A drone's 50 litre spray tank is refilled every few minutes by a crew in wet gloves. It needs a cap that comes off quickly and seals when the aircraft tilts.

Heights are from the top of the tank's neck.

- Neck: 165 across and 23 high. A square groove, 4 wide and 3 deep, climbs 8 a turn. Its middle passes 3 below the top at the 0° mark.
- Gasket: 159 by 140 by 2, to be squeezed to 1.6 on the neck's top, and to stay with the cap.
- A breather valve on an M12 stud fits the cap; its head is 28 across and 8 high and must be protected from knocks.
- Pesticides, fertiliser, sun.
- 500 a year.

A full internal thread would need an unscrewing core, which is dear for 500 caps a year. Six lugs do the work instead, each spanning 20° and 3 mm thick. They step up with the 8 mm lead, so all six bear together, and reach 2.6 mm into the groove. The cap is free after two turns.

The mould forms the top of each lug through a window from above. The windows bare less than a millimetre of the gasket's outer edge, so they do not open the tank. Their walls lean 3° so that the steel shuts without galling. The groove round the outside would lock the cap in a mould that only opens up and down, so two side slides form it and the skirt's outside.

I choose polypropylene for its resistance to the chemicals, in a UV-stabilised grade, since plain polypropylene turns brittle in the sun. The top is 3 mm thick. Under it a low bead, slightly larger than the gasket's bore, holds the gasket by stretch.

A ring wall rises 17 mm round the breather, which stands only 11 mm high. Eight raised grips on that wall give gloves a hold. The 21 mm skirt ends above the tank's shoulder, so the gasket is what stops the cap.

The part in build123d (millimetres):

```python
"""Filler cap. Origin on the gasket; above a groove, a ring wall with grips stands round the breather."""

import math
from collections import namedtuple
from build123d import *

SHUT_OFF = 3  # the draft of walls with a notch or window, in which a mould's halves shut on each other
PZ = (0, 0, 1)


def brick(x0, x1, y0, y1, z0, z1):
    return Solid.make_box(abs(x1 - x0), abs(y1 - y0), abs(z1 - z0), Plane((min(x0, x1), min(y0, y1), min(z0, z1))))


def rod(at, along, d, length, end_d=None):
    plane = Plane(origin=at, z_dir=along)
    return Solid.make_cone(d / 2, end_d / 2, length, plane) if end_d not in (None, d) else Solid.make_cylinder(d / 2, length, plane)


def turned(profile):
    """A solid of revolution about z from the corners (radius, z) of its half section."""
    with BuildPart() as part:
        with BuildSketch(Plane.XZ) as half:
            add(outline(profile))
        revolve(half.sketch, Axis.Z)
    return part.part


def outline(points):
    """A face from (x, y) corners; a third number rounds that corner."""
    flat = [p[:2] for p in points]
    area = sum(a[0] * b[1] - b[0] * a[1] for a, b in zip(flat, flat[1:] + flat[:1]))
    with BuildSketch() as sketch:
        Polygon(*(flat if area > 0 else flat[::-1]), align=None)
        for x, y, radius in (p for p in points if len(p) > 2):
            fillet(sketch.vertices().sort_by_distance((x, y, 0))[0], radius)
    return sketch.sketch


Ring = namedtuple("Ring", "d bore length")
NECK_D = 165
NECK_SHOULDER = 862
NECK_TOP = 885
FILLER_LEAD = 8
FILLER_GROOVE = 4
FILLER_DEEP = 3
FILLER_START = -4
LID_D, LID_SKIRT, LID_WALL, LID_RIM, GASKET_T, VENT_HOLE = 171, 21, 3, 17, 2, 12.5
LID_Z, LID_GROOVE, LID_GRIPS = NECK_TOP + 0.8 * GASKET_T, (0.5, 2.5), 8
LID_LUGS, LID_LUG_R, LID_LUG_T, LID_LUG_SPAN = range(180, 540, 60), NECK_D / 2 - FILLER_DEEP + 0.4, 3, 20  # they run in the neck's thread; the mould reaches each through a window
GASKET, LID_BEAD = Ring(159, 140, GASKET_T), 1.3  # the gasket is stretched over a bead under the cap


def sector(profile, span):
    return Rot(0, 0, -span / 2) * Solid.revolve((Plane.XZ * outline(profile)).face(), span, Axis.Z)


def lug_frame(angle):
    """On a lug's top, which bears on the thread's upper flank."""
    z = NECK_SHOULDER + FILLER_START + FILLER_LEAD * (1 + angle / 360) + FILLER_GROOVE / 2 - LID_Z - 0.03
    return Rot(0, 0, angle) * Pos(0, 0, z) * Rot(math.degrees(FILLER_LEAD / math.pi / NECK_D), 0, 0)


def lid_windows():
    bore, low = NECK_D / 2 + 0.5, 1 - LID_SKIRT
    foot = sector([(LID_LUG_R, low - 1), (bore, low - 1), (bore, low), (LID_LUG_R, low)], LID_LUG_SPAN).faces().sort_by(Axis.Z)[-1]
    window = Solid.extrude_taper(foot, (0, 0, LID_RIM - low), -SHUT_OFF) & rod((0, 0, low), PZ, 2 * bore, LID_RIM - low, 2 * bore + 0.8)
    return [(Rot(0, 0, angle) * window) & (lug_frame(angle) * brick(0, 100, -50, 50, 0, 50)) for angle in LID_LUGS]


r, bore, bead, (low, high) = LID_D / 2, NECK_D / 2 + 0.3, GASKET.bore / 2 + 0.3, LID_GROOVE
with BuildPart() as part:
    add(turned([(VENT_HOLE / 2, 0), (bead - 2, 0), (bead - 1.8, -LID_BEAD), (bead, -LID_BEAD), (bead + 0.05, 0), (bore, 0), (bore + 0.2, -LID_SKIRT), (r + 0.8, -LID_SKIRT), (r + 0.8, 2.5 - LID_SKIRT), (r, 3 - LID_SKIRT), (r, low), (r - 1, low), (r - 1, high),
                (r - 0.2, high), (r - 0.4, LID_RIM), (bore + 0.3, LID_RIM), (bore + 0.1, LID_WALL), (VENT_HOLE / 2, LID_WALL)]))
    with PolarLocations(0, LID_GRIPS):
        add(sector([(r - 1, high), (r + 0.6, high), (r + 0.4, LID_RIM), (r - 1, LID_RIM)], 180 / LID_GRIPS))
    lug = sector([(LID_LUG_R, -LID_SKIRT), (bore + 1, -LID_SKIRT), (bore + 1, 0), (LID_LUG_R, 0)], LID_LUG_SPAN)
    add([(Rot(0, 0, angle) * lug) & (lug_frame(angle) * brick(0, 100, -50, 50, -LID_LUG_T, 0)) for angle in LID_LUGS])
    add(lid_windows(), mode=Mode.SUBTRACT)

result = part.part
```
